- Base plate of a flat coupling module, 778 × 560 mm outside with 2 mm side walls and 42 mm corners. It lies on a robot's flat top.
- Datum: centre of the plate; x rearward, y to the robot's right.
- Two pin guides at x = ±220, 54 mm across, each held by four M5 screws from below on a 44 mm circle, with a fifth in the centre for a spring seat.
- Eight posts with 14 mm spigots at (±345, ±235) and (±212, ±225).
- A 56 × 30 mm docking socket comes up at (120, 0).
- Five upright brackets of 4 mm sheet, each with a 24 mm tab along y, at (−118.3, −123.9), (−101.7, −123.9), (±266.5, −18) and (368, −60).
- Screwed on from above: two bearing blocks with M4 at (±270, 24) and (±270, 62), a converter with M4 at (−20, 114) and (−20, 186), the docking plug with M4 at (79, 0) and (161, 0), and a circuit board with M3 at (±43, −113) and (±43, −67).
- Load: each guide is pushed fore or aft with 1,500 N, 90 mm above the plate. A cover plate 60 mm up supports the guide after 0.15 mm of play.
- Weight ahead of x = −130 unloads the robot's rear wheels and is unwelcome.
- 1,000 a year.

Once a guide leans on the cover plate, the floor only has to hold its foot: 1,500 × 90 / 60 − 1,500 = 750 N sideways. Before that, while the 0.15 mm of play is taken up, the floor alone resists the tilting. I estimate 55 MPa at that moment, well within what a 5 mm plate of S355 can take.

It is laser-cut to 774 × 556 mm to fit inside the walls. Posts and small brackets locate in holes and slots with 0.2 mm of play all round and are welded, so the plate is its own jig.

The underside must lie flat on the robot, so the ten guide and spring-seat screws are countersunk from below. The socket's window is 60 × 34 mm.

Three large windows are cut ahead of x = −130. They remove 2.2 kg, about 130 mm ahead of that line on average, which is worth nearly 3 N m to the rear wheels. Smaller units screw into threads tapped in the plate.

The part in build123d (millimetres):

```python
"""Module floor."""

from math import cos, radians, sin
from build123d import *

SIDES = (-1, 1)  # left, right; also front, rear
CLEAR_HOLE = {3: 3.4, 4: 4.5, 5: 5.5, 6: 6.6, 8: 9, 10: 11}  # ISO 273, medium
SINK = 2.24  # head of an ISO 10642 screw over its thread
TAB, TAB_PLAY = 24, 0.2  # tabs that locate plates for welding
PLATE_T = 4
WINDOW_R = 15
BEAM_SCREW_X = 212
MODULE_BOLT_Y = 225
INTERFACE, INTERFACE_WINDOW = (120, 0), (60, 34)  # the robot's docking socket stands up through this plate
PLUG_SCREWS = 82
MODULE_L = 778
MODULE_W = 560
MODULE_R = 42
SKIN_T = 2
FLOOR_T = 5
POST_SPIGOT = 14
POSTS = [(x, y) for x in (-345, 345) for y in (-235, 235)]
PIN_X = 220
GUIDE_PCD = 44
SENSOR_PLATE_X = 266.5
SENSOR_TAB_Y = -18
ROCKER_Y = 43
ROCKER_Z = 320
ROCKER_X = 262
LEVER_T = 4
CRANK_L = 31
CRANK_LEAN = 36
BLOCK, BLOCK_SCREWS = (15, 56, 30), 38
ACTUATOR_X = -110
ACTUATOR_L = 150
ACTUATOR_Z = 325
FORK_GAP = 12.6
DRIVER_AT = (0, -90)
DRIVER_SCREWS = (43, 23)
PIN_CONVERTER, PIN_CONVERTER_SCREWS = (-20, 150), 72
FLOOR_WINDOWS = (((-250, -145), (220, 110)), ((-250, 145), (220, 110)), ((-330, 0), (60, 120)))  # ahead of x = -130, where weight unloads the robot's rear wheels
STOP_Y = -60
STOP_PLATE_X = 370
CRANK_Y, CRANK_Z = ROCKER_Y - CRANK_L * sin(radians(CRANK_LEAN)), ROCKER_Z + CRANK_L * cos(radians(CRANK_LEAN))
ACTUATOR_Y = CRANK_Y - (ACTUATOR_L**2 - (CRANK_Z - ACTUATOR_Z) ** 2) ** 0.5


def corners(x, y):
    return sorted({(i * x, j * y) for i in SIDES for j in SIDES})


def ring_of(count, diameter, start=0):
    return [(diameter / 2 * cos(radians(start + k * 360 / count)), diameter / 2 * sin(radians(start + k * 360 / count))) for k in range(count)]


GUIDE_SCREWS = [(s * PIN_X + x, y) for s in SIDES for x, y in ring_of(4, GUIDE_PCD, 45)]
MODULE_BOLTS = corners(BEAM_SCREW_X, MODULE_BOLT_Y)
PLUG_POINTS = [(INTERFACE[0] + s * PLUG_SCREWS / 2, INTERFACE[1]) for s in SIDES]
BLOCK_X = ROCKER_X + 0.5 + BLOCK[0] / 2
BLOCK_POINTS = [(x, ROCKER_Y + y) for x, y in corners(BLOCK_X, BLOCK_SCREWS / 2)]
DRIVER_POINTS = [(DRIVER_AT[0] + x, DRIVER_AT[1] + y) for x, y in corners(*DRIVER_SCREWS)]
CONVERTER_POINTS = [(PIN_CONVERTER[0], PIN_CONVERTER[1] + s * PIN_CONVERTER_SCREWS / 2) for s in SIDES]
FORK_X = [ACTUATOR_X + s * (FORK_GAP + LEVER_T) / 2 for s in SIDES]

with BuildPart() as floor:
    with BuildSketch():
        RectangleRounded(MODULE_L - 2 * SKIN_T, MODULE_W - 2 * SKIN_T, MODULE_R - SKIN_T)
        with Locations(*[(x, ACTUATOR_Y) for x in FORK_X]):
            Rectangle(LEVER_T + 2 * TAB_PLAY, TAB + 2 * TAB_PLAY, mode=Mode.SUBTRACT)
        with Locations((STOP_PLATE_X - PLATE_T / 2, STOP_Y), *[(e * SENSOR_PLATE_X, SENSOR_TAB_Y) for e in SIDES]):
            Rectangle(PLATE_T + 2 * TAB_PLAY, TAB + 2 * TAB_PLAY, mode=Mode.SUBTRACT)
        with Locations(INTERFACE):
            RectangleRounded(*INTERFACE_WINDOW, 4, mode=Mode.SUBTRACT)
        for at, size in FLOOR_WINDOWS:
            with Locations(at):
                RectangleRounded(*size, WINDOW_R, mode=Mode.SUBTRACT)
    extrude(amount=FLOOR_T)
    with Locations(Plane.XY.offset(FLOOR_T)):
        with Locations(*POSTS, *MODULE_BOLTS):
            Hole(POST_SPIGOT / 2 + TAB_PLAY)
        with Locations(*BLOCK_POINTS, *CONVERTER_POINTS, *PLUG_POINTS):
            Hole(4 / 2)  # M4
        with Locations(*DRIVER_POINTS):
            Hole(3 / 2)  # M3
    with Locations(*[Plane((x, y, 0), z_dir=(0, 0, -1)) for x, y in [*GUIDE_SCREWS, (-PIN_X, 0), (PIN_X, 0)]]):
        CounterSinkHole(CLEAR_HOLE[5] / 2, SINK * 5 / 2, counter_sink_angle=90)

result = floor.part
```
